This gear links two others in a servo and turns on a fixed 1.5 mm steel pin. Heights are from the top of the boss that holds the pin, which is also its thrust face.

The boss is 3.6 mm wide down to −2.7. There it widens into a hood 6.29 mm across, which spreads by 1° a side and goes on down past −4. The gear may reach 6.8 above.

Both mates share one axis, 9 mm away:
- driving pinion: 11 teeth, module 0.3, 20°, shift +0.35, from −4.5 to −2.2;
- driven wheel: 35 teeth, module 0.4, 25°, shift −0.25, tip radius 7.28, from 3.7 to 6.7.

Between −1.9 and 3.7 a pinion of 3.42 mm radius turns on that axis too. The gear driving us has a wheel whose top is at −4.5.

Ratios are 49:11 in, 35:10 out. Jam torque is 0.040 N m; speed up to 900 rpm, greased, 60 °C. 200,000 a year.

The lower teeth must run level with the hood and the upper ones well above it, so the gear becomes a bell. A 49-tooth wheel, 1.6 mm thick, sits at the foot of a hollow hub that covers the hood, and a 10-tooth pinion stands on top.

The hollow is 6.9 mm wide at its mouth, about 0.28 mm clear of the hood. The 9.2 mm hub leaves walls of about 1.15 mm and misses the neighbouring pinion by about 1 mm. It stops 0.6 mm below the driven wheel.

Inside, a sleeve reaches down from the 1.2 mm roof to 0.1 mm above the boss. That gives 6.6 mm of bore on the pin, so the gear doesn't tilt.

It is moulded in acetal, with both rows of teeth and the bore's pin in one mould half. In a jam, with all load on one tip, the pinion's root sees 6 × 16.1 × 0.79 / (3 × 0.70²) = 52 MPa. Cold acetal stands that; at 60 °C it may yield.

The model, in FreeCAD:

```python
"""Second gear. Its z = 0 is the wheel's underside, 4 mm below the top of the pin's boss.

GEAR_TOP, UNDER_WHEEL, GEAR_2_Z and HOOD_BOSS_TOP count from a level 28 mm below the top of that boss.
"""

from math import acos, cos, pi, radians, sin, tan
import FreeCAD as App
import Part
from FreeCAD import Vector

WALL = 1.2
DRAFT = 1
ROOT_R = 0.4


class Mesh:
    def __init__(self, module, pinion, wheel, shift, pressure, addendum, backlash, pinion_clearance, wheel_clearance):
        self.module, self.pinion, self.wheel = module, pinion, wheel
        self.shift, self.pressure, self.addendum = shift, pressure, addendum
        self.backlash = backlash
        self.pinion_clearance, self.wheel_clearance = pinion_clearance, wheel_clearance


MESH_2 = Mesh(0.3, 11, 49, 0.35, 20, 1, 0.06, 0.35, 0.25)
MESH_3 = Mesh(0.4, 10, 35, 0.25, 25, 0.95, 0.1, 0.35, 0.3)
PINION_THINNING = 0.03  # each pinion's part of the backlash; the wheel, whose tips are broader, takes the rest
END_FLOAT = 0.1
WHEEL_GAP = 0.6
GEAR_3_FACE = 3
GEAR_TOP = 34.7
UNDER_WHEEL = GEAR_TOP - GEAR_3_FACE - WHEEL_GAP  # top of this gear's hub
GEAR_2_Z, GEAR_2_FACE, GEAR_2_HUB_D, GEAR_2_HOLLOW_D = 24, 1.6, 9.2, 6.9
GEAR_2_HUB_H, GEAR_2_H = UNDER_WHEEL - GEAR_2_Z, GEAR_TOP - GEAR_2_Z
GEAR_BORE = 1.53
PIN_BOSS_D = 3.6
PIN_LEAD_IN = 0.15
HOOD_BOSS_TOP = 28


def drafted(z, d, to, draft=DRAFT):
    """A disc at height z drawn up or down to height `to`, narrowing by its draft."""
    height = abs(to - z)
    return Part.makeCone(d / 2, d / 2 - height * tan(radians(draft)), height, Vector(0, 0, z), Vector(0, 0, to - z))


def gear_outline(z, mesh, teeth, shift, thinning, clearance, turn):
    """Involute teeth with round roots, thinned for backlash; `turn` is the first tooth's place, in pitches from +x."""
    def polar(r, angle):
        return Vector(r * cos(angle), r * sin(angle), z)

    module, pressure, pitch = mesh.module, radians(mesh.pressure), 2 * pi / teeth
    pitch_r = module * teeth / 2
    base_r, tip_r, root_r = pitch_r * cos(pressure), pitch_r + module * (mesh.addendum + shift), pitch_r - module * (mesh.addendum + clearance - shift)
    foot_r = max(base_r, root_r + module / 4)
    base_half = (pi / 2 + 2 * shift * tan(pressure) - thinning / module) / teeth + tan(pressure) - pressure
    radii = [foot_r + (tip_r - foot_r) * share for share in (0, 0.15, 0.4, 0.7, 1)]
    flank = [(r, base_half - tan(acos(base_r / r)) + acos(base_r / r)) for r in radii]
    edges = []
    for k in range(teeth):
        middle = (k + turn) * pitch
        rising = [polar(r, middle - half) for r, half in flank]
        falling = [polar(r, middle + half) for r, half in flank[::-1]]
        rising_curve, falling_curve = Part.BSplineCurve(), Part.BSplineCurve()
        rising_curve.interpolate(rising)
        falling_curve.interpolate(falling)
        edges += [
            rising_curve.toShape(),
            Part.Arc(rising[-1], polar(tip_r, middle), falling[0]).toShape(),
            falling_curve.toShape(),
            Part.Arc(falling[-1], polar(root_r, middle + pitch / 2), polar(foot_r, middle + pitch - flank[0][1])).toShape(),
        ]
    return Part.Face(Part.Wire(edges))


def pinion_outline(z, mesh, turn):
    return gear_outline(z, mesh, mesh.pinion, mesh.shift, PINION_THINNING, mesh.pinion_clearance, turn)


def wheel_outline(z, mesh, turn):
    return gear_outline(z, mesh, mesh.wheel, -mesh.shift, mesh.backlash - PINION_THINNING, mesh.wheel_clearance, turn)


def ring_edge(part, z, d):
    """The circular edge at height z whose diameter is nearest to d."""
    rings = [e for e in part.Edges if len(e.Vertexes) == 1 and isinstance(e.Curve, Part.Circle) and abs(e.CenterOfMass.z - z) < 0.01]
    return min(rings, key=lambda edge: abs(2 * edge.Curve.Radius - d))


def seat(d, mouth, floor, size):
    """A plain bore with a lead-in at its mouth."""
    at = Vector(0, 0, mouth)
    bore = Part.makeCylinder(d / 2, floor - mouth, at)
    return bore.fuse(Part.makeCone(d / 2 + size, d / 2 - size, 2 * size, at))


roof, sleeve_foot = GEAR_2_HUB_H - WALL, HOOD_BOSS_TOP + END_FLOAT - GEAR_2_Z
gear = wheel_outline(0, MESH_2, 0).extrude(Vector(0, 0, GEAR_2_FACE))
gear = gear.fuse(drafted(GEAR_2_FACE, GEAR_2_HUB_D, GEAR_2_HUB_H))
gear = gear.makeFillet(2 * ROOT_R, [ring_edge(gear, GEAR_2_HUB_H, GEAR_2_HUB_D)])
gear = gear.fuse(pinion_outline(GEAR_2_HUB_H, MESH_3, 0.5).extrude(Vector(0, 0, GEAR_2_H - GEAR_2_HUB_H)))
gear = gear.cut(drafted(0, GEAR_2_HOLLOW_D, roof))
gear = gear.fuse(drafted(roof, PIN_BOSS_D, sleeve_foot))
gear = gear.makeFillet(ROOT_R, [ring_edge(gear, GEAR_2_FACE, GEAR_2_HUB_D), ring_edge(gear, roof, GEAR_2_HOLLOW_D), ring_edge(gear, roof, PIN_BOSS_D)])
gear = gear.cut(seat(GEAR_BORE, sleeve_foot, GEAR_2_H, PIN_LEAD_IN))

result = gear
Part.show(result)
```
